Needed: the lid that a robot vacuum's owner lifts to empty the dust. Datum: robot centre, x left, y forward, mm; heights from the container's rim.

- Opening: from x = −88 to about 60, y = −120 to −59, with its left side slightly slanted. Partition 1.6 thick behind and to the right; front wall's outer face at y = −57.
- The container's fixed top lies level with the lid's plate, behind it and at both sides; its edge runs 0.8 outside the opening.
- Under the lid stands the cyclone, an opaque insert. Its roof covers the dust, 10 below the rim; two posts and a fin on it end 0.1 below the rim, where the lid holds them down.
- As the container slides in, the upper edge of the robot's rear opening passes 2.1 above the rim, and the ceiling further in 2.8. The front wall of the robot's bay comes to lie under the tab, 0.3 below the rim.
- A silicone band with a lip seals against the opening's walls. It is 2.6 high and about 0.75 thick, and needs a carrier.
- A filter stands across the room at (49.9, −89.7), turned 4.1° from the y axis. The foam on top of it ends 1.7 below the rim and needs 1.3 of squeeze over its length.
- Suction up to 8 kPa pulls the lid inward.
- Opened with one thumb, no tools; the owner should see the dust. Rinsed under the tap. 60,000 a year.

Seeing the dust calls for a clear plastic that survives daily handling, so the lid is moulded in smoked polycarbonate. Through it the owner sees the filter and the cyclone's roof; the dust lies under that roof and shows only through the container's front wall, which is of the same plastic. Only 2.1 mm is free above the rim; the plate takes 1.8 mm and leaves 0.3 mm, so the lid must be pressed right home before the container goes in.

At 8 kPa the plate spans 61 mm: 0.75 × 0.008 × 61² / 1.8² = 7 MPa, which it carries easily. The suction also pulls the lid tighter, so it needs no latch; the seal's grip holds it.

A skirt, 3 mm deep and 1.6 mm thick, runs round inside the opening, set back 1.2 mm to leave room for the silicone band. The skirt is smooth, as a bead to hold the band would be an undercut that needs slides in the mould, while the band's lip grips the opening's walls: a band that is only pushed on can stay behind when the lid is lifted. So it is bonded to the skirt all round, over its full 2.6 mm of height, with a neutral-cure silicone adhesive of the alkoxy type; the oxime type can craze polycarbonate. Both faces are wiped with isopropanol first, and the lid lies for a day while the adhesive cures. A worn band is replaced together with its lid. The plate overlaps the walls by 0.6 mm and rests on them.

Over the filter a 2 mm rib reaches down 3 mm and presses the foam by 1.3 mm, so closing the lid also seals the filter. A tab 30 mm wide stands out 7.5 mm past the front wall for the thumb.

The part in CadQuery (millimetres):

```python
"""Dust lid. Presses into the dust room with its seal; a thumb lifts it by the tab that stands out over the front wall. z points down, and the container's rim lies at z = 26."""

import math
import cadquery as cq

RIB = 2.0
BAY_Y, BAY_X, BAY_SPLAY = -57.2, 60.3, 4.1
BAY_R = 8
BAY_REAR = (66.2, -140)
TANK_Z = 26
LID_T = 1.8
DUST_ROOM, PARTITION = (-88, -120), 1.6
FILTER_AT = (49.9, -89.7)
FILTER_WALL = (-31.1, 31.5)
LID_TAB = (-75, -45, -62, -49.5, 3)


def opening(z0, z1, grow):
    """The rooms for dust and filter together, their outline grown, from z0 to z1."""
    right, rear = DUST_ROOM[0] - grow, DUST_ROOM[1] - grow
    inset = RIB - 0.2 - grow  # from the wall of the bay
    front = BAY_Y - inset
    lean = (BAY_REAR[0] - BAY_X) / (BAY_Y - BAY_REAR[1])

    def side(y):
        return BAY_X + (BAY_Y - y) * lean - inset * math.hypot(1, lean)

    return (
        cq.Workplane("XY", origin=(0, 0, z0))
        .polyline([(right, rear), (side(rear), rear), (side(front), front), (right, front)])
        .close()
        .extrude(z1 - z0)
        .edges("|Z").edges(">Y").edges(">X")
        .fillet(BAY_R - inset)
    )


top = TANK_Z - LID_T
plate = opening(top, TANK_Z, PARTITION / 2 - 0.2)

# skirt, to which the silicone band is bonded all round
skirt = opening(TANK_Z, TANK_Z + 3, -1.2).cut(opening(TANK_Z, TANK_Z + 3, -2.8))

# holds the filter
y0, y1 = FILTER_WALL[0] + 2.5, FILTER_WALL[1] - 3
filter_rib = (
    cq.Workplane("XY", origin=(*FILTER_AT, TANK_Z))
    .transformed(rotate=(0, 0, BAY_SPLAY))
    .center(0, (y0 + y1) / 2)
    .rect(2, y1 - y0)
    .extrude(3)
)

tab_x0, tab_x1, tab_y0, tab_y1, tab_r = LID_TAB
tab = (
    cq.Workplane("XY", origin=((tab_x0 + tab_x1) / 2, (tab_y0 + tab_y1) / 2, top))
    .rect(tab_x1 - tab_x0, tab_y1 - tab_y0)
    .extrude(LID_T)
    .edges("|Z")
    .fillet(tab_r)
)

result = plate.union(skirt).union(filter_rib).union(tab)
```
